Each wheel arch of the mower's white shell has a bare cut edge that shows and chips. Design the trim that covers it, for left and right, 120,000 pieces a year.

Take the wheel's axle as the datum. The opening has a radius of 120 mm in a 3.5 mm wall. Round it runs a flat cheek out to a radius of about 133, leaning 1° inward toward the top. The trim has to cover the arc from 30° to 166°, counted upward from the tail; on the other side of the mower the arc is mirrored. A tyre of 220 mm diameter turns inside the opening and throws up wet grass and grit. The trim may stand out at most 10 mm from the cheek. It carries no load beyond brushing along hedges, and lives in full sun.

Sun and grit decide the material: ASA, coloured through, so a scratch doesn't show white.

The section is constant along an arc of 136°, with plain ends. Turned end for end, the same moulding fits the mirrored arch, so one mould makes both sides.

A lip reaches 2 mm into the opening at a radius of 119.6. Pushed up against the cut edge, it centres the trim to within 0.4 mm, and it hides the edge's corner. An arc of 136° can still drop away from the edge or slide round it, so a jig must hold the trim by its ends until the adhesive sets. Two narrow lands, at the opening and near a radius of 132, sit on the cheek and take the adhesive. Between them the back is hollow, which keeps the sloping wall near 3 mm and avoids sink marks there. The wall along the opening is 4 mm thick and freezes last, so it can sink at the crest unless the mould is gated into it; the gate belongs on the hidden edge of the lip.

The trim stands 8.4 mm proud and slopes down to the outer land, so hedges slide off. Its inner radius of 117.5 leaves 7.5 mm to the tyre.

The model, in FreeCAD:

```python
"""Arch trim. About the axle, z outward from the shell's cheek; it leans with the cheek.

The arc is drawn from 0 to 136 degrees, starting on x, with y up. On the mower's left x points to the tail and the
trim is turned 30 degrees about z; on the right x points to the nose and it is turned 14 degrees.
"""

import math
import FreeCAD as App
import Part
from FreeCAD import Vector

TRIM_ARC = (30, 166)


def outline(corners):
    """A closed wire through corners (x, y, radius), anticlockwise."""
    edges, turns = [], []
    for k, (x, y, *r) in enumerate(corners):
        here = Vector(x, y, 0)
        before = (here - Vector(*corners[k - 1][:2], 0)).normalize()
        after = (Vector(*corners[(k + 1) % len(corners)][:2], 0) - here).normalize()
        if r:
            radius, half = r[0], before.getAngle(after) / 2
            run = radius * math.tan(half)
            inward = (after - before).normalize()
            turns.append((here - before * run, here + inward * (radius * (1 / math.cos(half) - 1)), here + after * run))
        else:
            turns.append((here,))
    for turn, following in zip(turns, turns[1:] + turns[:1]):
        if len(turn) == 3:
            edges.append(Part.Arc(*turn).toShape())
        edges.append(Part.LineSegment(turn[-1], following[0]).toShape())
    return Part.Wire(edges)


def section(corners):
    """A half section in (radius, z), to revolve about z."""
    return Part.Face(outline(corners)).rotated(Vector(0, 0, 0), Vector(1, 0, 0), 90)


part = section([(117.5, -2), (119.6, -2), (119.6, 0), (121.6, 0), (121.8, 5), (130.8, 0.6), (131, 0), (133.5, 0), (133.5, 2.4, 1), (122, 8.4, 3), (118, 8.4, 1.5)]).revolve(
    Vector(0, 0, 0), Vector(0, 0, 1), TRIM_ARC[1] - TRIM_ARC[0])

result = part
Part.show(result)
```
